At the aft end of an underwater vehicle's welded cage, this piece receives the removable tail: 30 kg, with its centre of mass 300 mm further aft, and up to 204 N of astern thrust. The tail's flat flange lies against the ends of four 63.5 × 6.35 mm angles, whose outer faces are 130 mm from the hull's axis, and brings four M8 bolts at 100 mm across and 100 mm up or down from that axis. With the tail off, a 240 mm housing is drawn out through the middle. Foam blocks cover the angles, so nothing may stand outside their faces. It works in seawater, and two are needed a year.

The tail's weight makes 294 N × 0.3 m = 88 N m. Over bolts 200 mm apart that is 221 N on each upper one, or 272 N with its share of the thrust. A bolt stands 24 mm from the nearest angle, so a 40 mm strip of 6.35 mm plate sees about 24 MPa. Welded 6061 bears that easily, and laser cutting gives the whole outline in one go.

The plate is 259 mm square, 0.5 mm inside the angles' outer faces. Its edges step in where the legs lie, with 0.15 mm to spare, so it drops between them and is welded flush with their ends.

The 246 mm bore leaves the housing 3 mm all round. Only 6.5 mm of metal remains at the middle of each side, but that keeps the four corners in one piece and the 9 mm bolt holes true to each other.

The part in FreeCAD (millimetres):

```python
"""End frame. It lies between the stringers' ends and takes the tail flange's bolts."""

import FreeCAD as App
import Part
from FreeCAD import Vector

SEAM = 0.5  # the plate's edges lie this far inside the stringers' outer faces
PLATE = 6.35
CORE = 130  # half width of the square over the four stringers
LEG = 63.5  # stringer angle
FIT, WELD_GAP = 0.3, 0.15  # play on each side in laser-cut slots; the jig holds a piece this near to the face that places it
FRAME_BORE = 246  # a housing rides on its chocks, 3 clear of the metal
END_BOLT = 100
CLEAR = {3: 3.4, 4: 4.5, 5: 5.5, 6: 6.6, 8: 9, 10: 11, 12: 13.5}
QUARTERS = (0, 90, 180, 270)  # turns about the hull's axis, one for the stringer in each corner


def stringer_slots(thickness, play=FIT):
    """The four stringers pass through these; thick plate needs a wider cut."""
    out, tip, back = CORE + WELD_GAP, CORE - LEG - FIT, CORE + WELD_GAP - max(PLATE + 2 * play, 0.75 * thickness)
    corner = Vector(tip, tip, 0)
    slot = Part.makeBox(out - tip, out - tip, thickness, corner)
    slot = slot.cut(Part.makeBox(back - tip, back - tip, thickness, corner))
    return [slot.rotated(Vector(0, 0, 0), Vector(0, 0, 1), a) for a in QUARTERS]


END_BOLTS = [(x, y) for x in (-END_BOLT, END_BOLT) for y in (-END_BOLT, END_BOLT)]

half = CORE - SEAM
frame = Part.makeBox(2 * half, 2 * half, PLATE, Vector(-half, -half, 0))
frame = frame.cut(Part.makeCylinder(FRAME_BORE / 2, PLATE))
for slot in stringer_slots(PLATE, WELD_GAP):
    frame = frame.cut(slot)
for x, y in END_BOLTS:
    frame = frame.cut(Part.makeCylinder(CLEAR[8] / 2, PLATE, Vector(x, y, 0)))

result = frame.removeSplitter()
Part.show(result)
```
